Under a deep-sea float, a round wall shields a bladder and carries the CTD sensor. Heights are from the floor's rim, azimuths from +x toward +y; 270 degrees is the front.

- Floor: a spigot 229.5 mm across and 4 high, joined for good.
- Top: a ring 233.5 mm across rests in the wall, its underside at 107. 3.5 mm screws at heights 114 and 131, azimuths 0, 45, 80, 135, 180, 225, 270 and 315.
- CTD: a level 62 mm cylinder across the front, axis 133 mm from the centre, height 52. Its two brackets are curved to a 122 mm radius; M5 bolts at 220 and 320 degrees, heights 40 and 64.
- M6 ballast studs at 90 degrees, heights 17 and 67.
- A cable tie at 52 degrees, height 90.
- Access for a 30 mm hand magnet from the top at 112.5 degrees, 35 mm down.
- Carries up to 530 N in a 2 g jolt on deck; seawater; 80 a year.

The brackets fix the outside at 244 mm, and the floor's spigot asks for a 230 mm bore. HDPE pipe of 250 x 11.9 mm holds both with little to turn away, needs no tool and can be welded to a floor of the same plastic. Seawater doesn't harm it.

I make it 143 mm high, so it covers the upper screws by 12 mm. The bore opens to 234 mm from height 107 up. That shoulder carries the ring and so the float's weight; the wall is 7 mm below it and 5 above.

The CTD reaches 20 mm inside the outer surface, so the front gets an oval window, 146 x 74 mm. It clears the cylinder by nearly 8 mm above and below, and by about 2 at the closest, toward the oval's ends. A notch 36 mm wide and 38 deep admits the magnet. Screws, bolts and studs pass through clearance holes of 3.8, 5.5 and 6.6 mm, and the tie through two of 5 mm. All are drilled in a jig.

The part in FreeCAD (millimetres):

```python
"""Cowling. z = 0 is the centre of the float's glass sphere, 280 above the floor's rim; names that end in _H are heights from there."""

import math
import FreeCAD as App
import Part
from FreeCAD import Vector

CLEAR = {2: 2.4, 3: 3.4, 4: 4.5, 5: 5.5, 6: 6.6}
CENTRE = 285
TIE_HOLE = 5
TIE_SPAN = 9
LOW_TIE_AZ, LOW_TIE_H = 52, -190  # a second tie, on the cowling
COWL_R = 122
COWL_TOP_H = -137
RIM_T = 5
COWL_WALL, COWL_SEAT = 7, 234  # the wall's thickness at the bore, and the diameter of the seat for the ring
COWL_ROWS_H = (-149, -166)
COWL_CLEAR = 3.8
COWL_AZ = [0, 45, 80, 135, 180, 225, 270, 315]  # the pair at the back is out of step, so that the cowling fits one way only
RING_TOP_H = -141
RING_L = 32
MAGNET_AZ, MAGNET_W, MAGNET_DEPTH, MAGNET_CORNER = 112.5, 36, 38, 3  # cutout for the start magnet
WINDOW_HALF, WINDOW_RISE, WINDOW_END = 73, 37, 21
TRIM_AZ = 90
TRIM_H = -238
TRIM_PITCH = 50
CTD_H = -228
TOE_AZ = 320
TOE_SCREW = 12
COWL_L = CENTRE + COWL_TOP_H - RIM_T
EDGE = 0.5  # lead-in on each proud corner of the bore


def polar(r, azimuth):
    return r * math.cos(math.radians(azimuth)), r * math.sin(math.radians(azimuth))


def radial(azimuth):
    return Vector(*polar(1, azimuth), 0)


def facing(azimuth, r, h=0):
    """A place at r from the point h on the hull's axis, with z pointing outward and x level."""
    x, z = radial(azimuth + 90), radial(azimuth)
    return App.Placement(z * r + Vector(0, 0, h), App.Rotation(x, z.cross(x), z, "ZXY"))


def pos(x, y):
    return App.Placement(Vector(x, y, 0), App.Rotation())


COWL_SCREWS = [facing(azimuth, COWL_R, h) for h in COWL_ROWS_H for azimuth in COWL_AZ]
LOW_TIE = facing(LOW_TIE_AZ, COWL_R, LOW_TIE_H)
LOW_TIE_HOLES = [LOW_TIE * pos(side * TIE_SPAN / 2, 0) for side in (-1, 1)]
COWL_INSIDE = 2 * (COWL_R - COWL_WALL)
COWL_BOTTOM_H, RING_BOTTOM_H = COWL_TOP_H - COWL_L, RING_TOP_H - RING_L
TOE_HOLES = [(0, side * TOE_SCREW) for side in (-1, 1)]
TOE_SEATS = [facing(azimuth, COWL_R, CTD_H) for azimuth in (TOE_AZ, 180 - TOE_AZ)]
SADDLE_SCREWS = [seat * pos(x, y) for seat in TOE_SEATS for x, y in TOE_HOLES]
TRIM_HOLES = [(0, side * TRIM_PITCH / 2) for side in (-1, 1)]
TRIM_SEAT = facing(TRIM_AZ, COWL_R, TRIM_H)
TRIM_STUDS = [TRIM_SEAT * pos(x, y) for x, y in TRIM_HOLES]


def cowling_window():
    """An oval of four arcs."""
    reach, over = WINDOW_HALF - WINDOW_END, WINDOW_RISE - WINDOW_END
    x, z = polar(WINDOW_END, 90 - 2 * math.degrees(math.atan(over / reach)))
    x += reach
    arcs = []
    for side in (-1, 1):
        for points in (
            [(-x, CTD_H + side * z), (0, CTD_H + side * WINDOW_RISE), (x, CTD_H + side * z)],
            [(side * x, CTD_H - z), (side * WINDOW_HALF, CTD_H), (side * x, CTD_H + z)],
        ):
            arcs.append(Part.Arc(*[Vector(px, -COWL_R, pz) for px, pz in points]).toShape())
    return Part.Face(Part.Wire(Part.sortEdges(arcs)[0]))


def magnet_cutout(depth):
    inward = COWL_R / 4
    block = Part.makeBox(MAGNET_W, 2 * depth, inward, Vector(-MAGNET_W / 2, -depth, -inward))
    corners = [e for e in block.Edges if abs(e.Length - inward) < 1e-6]
    block = block.makeFillet(MAGNET_CORNER, corners)
    return block.transformed(facing(MAGNET_AZ, COWL_R, COWL_TOP_H).toMatrix())


def holes(places, diameter):
    drill = Part.makeCylinder(diameter / 2, 2 * COWL_WALL, Vector(0, 0, -2 * COWL_WALL))
    return [drill.transformed(place.toMatrix()) for place in places]


cowling = Part.makeCylinder(COWL_R, COWL_L, Vector(0, 0, COWL_BOTTOM_H))
cowling = cowling.cut(Part.makeCylinder(COWL_INSIDE / 2, COWL_L, Vector(0, 0, COWL_BOTTOM_H)))
cowling = cowling.cut(Part.makeCylinder(COWL_SEAT / 2, COWL_TOP_H - RING_BOTTOM_H, Vector(0, 0, RING_BOTTOM_H)))
proud = [
    e
    for e in cowling.Edges
    if isinstance(e.Curve, Part.Circle)
    and any(
        abs(e.Curve.Radius - d / 2) < 1e-4 and abs(e.Curve.Center.z - h) < 1e-4
        for d, h in ((COWL_INSIDE, RING_BOTTOM_H), (COWL_SEAT, COWL_TOP_H))
    )
]
cowling = cowling.makeChamfer(EDGE, proud)
cowling = cowling.cut(cowling_window().extrude(Vector(0, COWL_R / 2, 0)))
cowling = cowling.cut(magnet_cutout(MAGNET_DEPTH))
cowling = cowling.cut(
    holes(COWL_SCREWS, COWL_CLEAR)
    + holes(LOW_TIE_HOLES, TIE_HOLE)
    + holes(TRIM_STUDS, CLEAR[6])
    + holes(SADDLE_SCREWS, CLEAR[5])
)

result = cowling
Part.show(result)
```
